The supply lead (5 mm, 120 V) and earth wire (3 mm) of a sewer crawler enter through its rear cap and must pass the turning rear axle to reach the floor ahead of it. They need an enclosed way that also stores slack, so that the cap can be drawn back 40 mm.

Datum: rear axle line at the centre plane; y backwards, z up.
- Chains sweep a radius of 27.9 mm within x = ±12. Bevel wheels of radius 31 start at x = ±39.5.
- Seats threaded M4: x = ±42, y = −59, z = −42. The leads are clipped at the same screws.
- Rear bore: 62 mm, on the y axis, from y = 48. The cap's spigot ends at y = 51.
- The body's inside is as cast: a barrel of radius 56 about the axle, which at the floor meets the tail at y = 37. The tail narrows from radius 50.3 there to radius 47 at y = 48.
- A chain guard ends at y = −49.
- Dry, oily air; no load but the leads. 40 a year.

The way in is a bent, closed duct: flat under the axle, upright behind it and round at the cap. Printing in PA12 powder makes it in one insulating piece without a tool, and loose powder blows out through the two open ends.

Walls are 1.5 mm, and 2.1 mm on the taper at the back, enough for a part that carries only wire. The roof under the axle stays 30.5 mm from its centre, 2.6 mm clear of the chains. Inside, the flat part is 8.5 mm high and 73 mm wide, so the 5 mm lead can lie in a curve and keep its slack. The width outside is 76 mm, which passes between the bevel wheels.

At the back the sides taper with the body. A taper that ended at radius 44, with its shoulder 0.5 mm from the cast face round the bore, would run its lower edges 0.15 mm into the cast wall at y = 37, and a cast wall can lie 1 mm or more off its drawn place. So the taper ends at radius 41, with its shoulder 2.5 mm from that face, which leaves about 2.5 mm of clearance at both places. A 61 mm collar, flat on top, enters the 62 mm bore and locates that end without a screw. At the front, two 2 mm ears take the M4 screws that also hold the lead clips.

The model, in OpenSCAD:

```openscad
// Lead tunnel. The origin is on the front axle line: the rear axle, the brief's datum, lies at y = WHEELBASE. y points backwards and z up, as in the brief.

$fn = 192;
eps = 0.01;

CLEAR = 4.5;  // M4
WHEELBASE = 347;
SPIGOT_L = 12;
SHIELD_Y = 221;
SHIELD_L = 154;
TUNNEL_HALF = 38;
TUNNEL_R = 30.5;
TUNNEL_TOP = 22;
TUNNEL_WALL = 1.5;
TUNNEL_GAP = 0.5;
TUNNEL_BACK = 41;
TUNNEL_TAPER = 32;
CAST_GAP = 2.5;  // from the shoulder to the cast face round the rear bore, which can lie 1 mm or more off its place
TUNNEL_EAR = 2;
CLIP_X = 42;  // the ears' screws
CLIP_Y = 288;
CLIP_W = 10;
NOSE_Y = 63;
RING_T = 15;
BOSS_D = 14;
PAD_TOP = -42;
END_BORE = 62;

TUNNEL_FRONT = SHIELD_Y + SHIELD_L / 2 + 1;

function arc(centre, r, from, to, steps = 48) =
    [for (k = [0:steps]) let (a = from + (to - from) * k / steps) centre + r * [cos(a), sin(a)]];

// Flat under the axle and upright behind it, with a collar in the rear cap's bore; inset gives the room inside, open at both ends, which over lengthens.
module tunnel_shape(inset = 0, over = 0) {
    r = TUNNEL_R + inset;
    crest = 3 - inset;
    start = TUNNEL_FRONT - over;
    end = WHEELBASE + NOSE_Y - SPIGOT_L - TUNNEL_GAP + over;
    ring = WHEELBASE + NOSE_Y - RING_T - CAST_GAP - inset;
    back = TUNNEL_BACK - inset;
    collar = END_BORE / 2 - TUNNEL_GAP - inset;
    front = back + (ring - start) * tan(TUNNEL_TAPER);

    intersection() {
        rotate([90, 0, 90])
            linear_extrude(2 * (TUNNEL_HALF - inset), center = true)
                polygon(concat(
                    [[start, PAD_TOP + inset], [end, PAD_TOP + inset], [end, TUNNEL_TOP - inset]],
                    arc([WHEELBASE + r + crest, TUNNEL_TOP - inset - crest], crest, 90, 180),
                    arc([WHEELBASE, 0], r, 0, -90),
                    [[start, -r]]
                ));
        // follows the body's tail
        rotate([-90, 0, 0])
            rotate_extrude()
                polygon([[0, start], [front, start], [back, ring], [collar, ring], [collar, end], [0, end]]);
    }
}

module ear() {
    translate([CLIP_X - CLIP_W / 2, CLIP_Y + CLIP_W / 2, PAD_TOP])
        linear_extrude(TUNNEL_EAR)
            offset(r = 3)
                square(BOSS_D + CLIP_W - 2 * 3, center = true);
}

difference() {
    union() {
        tunnel_shape();
        // ears
        ear();
        mirror([1, 0, 0]) ear();
    }
    tunnel_shape(TUNNEL_WALL, eps);
    for (x = [CLIP_X, -CLIP_X])
        translate([x, CLIP_Y, PAD_TOP - eps])
            cylinder(d = CLEAR, h = TUNNEL_EAR + 2 * eps);
}
```
